When a pipette's plunger has delivered its measured volume, the thumb should feel a stop, then be able to push 3 mm further. Your part is that movable stop.

Heights are from a fixed floor with a 9 mm hole:
- The plunger's stem, 11 mm across, comes down and must be caught at 4.5 mm. Its flat lower face is 10.4 mm across. An 8 mm shaft continues below it, through the floor.
- An adjusting nut limits the part's upward travel at 12.5 mm.
- The chamber is 18.5 mm across at the floor and 18.8 mm at the nut.
- A coil spring stands on the floor: 14.8 mm inside, 17 mm outside, 22.5 mm free, 1.06 N/mm. It should start at about 12 N.

The thumb may push with 35 N at the bottom. Quantity: 30,000 yearly.

The stem must stop low in the chamber while the spring needs length, so the part is a sleeve hung inside the spring from an outer flange. The flange is 18.2 mm across and 1.5 mm thick. Its underside is 11 mm above the floor, which presses the spring by 11.5 mm, for 12.2 N.

An inner flange at the lower end catches the stem. Its top is at 4.5 mm and its underside at 3 mm, which gives the 3 mm of further travel. It then lies directly on the floor, so a hard push squeezes it and does not bend it. The stem bears between 9 and 10.4 mm across, on 21.3 mm²: 35 / 21.3 = 1.6 MPa.

The bore is 11.4 mm, 0.2 mm a side round the stem. The outside grows from 13.9 to 14.3 mm and clears the spring by at least 0.25 mm. Acetal slides well and moulds accurately in a simple two-plate mould. The gate is on a flat of the flange's rim.

The model, in OpenSCAD:

```openscad
// Calibration sleeve, upright. Its underside is at z = 0, which at rest is 3 mm above the brief's floor.

$fn = 96;

PLAY = 0.2;
GATE_SINK = 0.4;  // a gate's scar lies this far below a face that fits or runs
BLOW_OUT = 3;
FLOOR_Z = 96.5;  // the floor's underside; this and the other _Z heights are from the foot of the pipette's handle
FLOOR_T = 2.5;
STEM_D = 11;
CAL_THREAD = 20;
CAL_Z = 116.3;
STOP_T = 1.5;
CAL_NECK = 4.8;
PASS_D = 9;  // the shaft's shoulder passes with 0.5
STOP_Z = FLOOR_Z + FLOOR_T + BLOW_OUT;
STOP_TOP_Z = CAL_Z - CAL_NECK;

high = STOP_TOP_Z - STOP_Z;
hole = PASS_D / 2;
bore = STEM_D / 2 + PLAY;
rim = CAL_THREAD / 2 - 0.9;
eps = 0.01;

function xy(p) = [p[0], p[1]];
function unit(v) = v / norm(v);

// The arc of radius r that rounds corner p between its neighbours a and b.
function corner(a, p, b, r, steps = 12) =
    let (
        u = unit(a - p),
        v = unit(b - p),
        half = acos(u * v) / 2,
        centre = p + unit(u + v) * r / sin(half),
        from = p + u * r / tan(half) - centre,
        start = atan2(from[1], from[0]),
        sweep = -sign(u[0] * v[1] - u[1] * v[0]) * (180 - 2 * half)
    )
    [for (i = [0 : steps])
        let (t = start + sweep * i / steps)
        centre + r * [cos(t), sin(t)]];

// A face through the points (radius, height) of a round piece; a third number rounds that corner.
module outline(points) {
    n = len(points);
    polygon([for (i = [0 : n - 1])
        let (p = points[i])
        each len(p) == 3
            ? corner(xy(points[(i + n - 1) % n]), xy(p), xy(points[(i + 1) % n]), p[2])
            : [p]]);
}

module sleeve() {
    difference() {
        rotate_extrude()
            outline([
                [hole, 0],
                [bore + 1.25, 0],
                [bore + 1.45, high - STOP_T, 0.25],
                [rim, high - STOP_T],
                [rim, high],
                [bore + 0.2, high],
                [bore, STOP_T, PLAY],
                [hole, STOP_T]
            ]);
        // a flat for the gate
        translate([rim - GATE_SINK, -rim, -eps])
            cube([GATE_SINK + 1, 2 * rim, high + 2 * eps]);
    }
}

sleeve();
```
